Below a microscope's stage, two lenses focus the lamp on the slide. Design the body that holds them and hangs the iris. Heights are from the underside of its clamping ring.

- Ring: bore 32.05 mm, 10 mm high, thumbscrew at 5.5 mm. The body enters from below.
- Lower lens: 24 mm, flat side up at 19 mm.
- Top lens: 12 mm, flat side up at 33.9 mm, with a rim 0.86 mm thick.
- Raised fully, the slide's underside is at 34.5 mm. Oil may fill the gap.
- From 23.5 mm up, the stage's opening comes within 8.7 mm of the axis, and centring shifts the body by 0.95 mm.
- Iris case: rim at -2.5 mm, bore 43.1 mm, gripped by three M2 screws at -4.1 mm. Its friction washer, 38.6 x 42.6 mm, needs a face at -4.9 mm and presses with 3 N.
- 5 to 40 °C; wiped with ethanol.
- 20,000 a year.

Everything here is round and must share one axis, so the body is turned from aluminium bar and anodised.

A 47 mm flange, 2.5 mm thick, sets the heights: the ring stops on its upper side and the iris case on its lower side. Above it a 32 mm cylinder fits the ring with 0.05 mm of play. Below it a 43 mm spigot centres the iris case, takes the three screws, and ends as the washer's face.

Each lens has a bore 0.05 mm over its size and a ledge to seat against, and is cemented in. The lower lens goes in from beneath and the upper from the top, so neither has to pass the other's seat. Between them the bore narrows with the light, from 19.6 to 11 mm.

Outside, a cone leads to a 15 mm nose. It clears the stage's opening by 1.2 mm, more than the centring shift. The cone below the nose doesn't: fully raised, with the stage at the end of its travel, it runs 0.2 mm into the opening's lower edge, and 1.2 mm if centring has shifted it that way. Turned down to clear, its wall would be only 0.2 mm, so the body keeps its cone, and the stage's designer is asked for a recess in the opening's lower edge at that end: 1.5 mm deep, 14 mm wide and 2.5 mm high, up to where the nose begins. The recess's wall is 8.7 + 1.5 = 10.2 mm from the axis; the cone, shifted by centring, reaches 8.93 + 0.95 = 9.9 mm and clears it by 0.3 mm.

The rim ends 0.5 mm under the slide, and the top lens lies 0.1 mm lower still, so the metal would touch before the glass.

The part in OpenSCAD (millimetres):

```openscad
// Condenser body. The underside of the clamping ring is at z = 107.

$fn = 96;

GLASS = 1.517;
CONDENSER_TOP_LENS = [12, 5, 8];  // diameter, thickness on the axis, focal length
CONDENSER_LENSES = [126, 140.9];

// Half the width of a lens's curved face.
function lens_opening(d, focus) = min(d / 2 - 0.6, (GLASS - 1) * abs(focus));

function lens_rim(d, thick, focus) =
    let (r = (GLASS - 1) * focus)
    thick - r * (1 - cos(asin(lens_opening(d, focus) / r)));

// Revolves corners [diameter, z] about the z axis.
module turned(profile) {
    rotate_extrude()
        polygon([for (c = profile) [c[0] / 2, c[1]]]);
}

// Abbe condenser
lower = CONDENSER_LENSES[0];
upper = CONDENSER_LENSES[1]
    - lens_rim(CONDENSER_TOP_LENS[0], CONDENSER_TOP_LENS[1], CONDENSER_TOP_LENS[2]);

turned([
    [24.05, 102.1], [43, 102.1], [43, 104.5], [47, 104.5], [47, 107], [32, 107],
    [32, 125], [17.6, 130.6], [15, 133], [15, 140], [13.5, 141],
    [12.05, 141], [12.05, upper], [11, upper], [11, 135], [12.6, 133],
    [19.6, lower], [24.05, lower]
]);
```
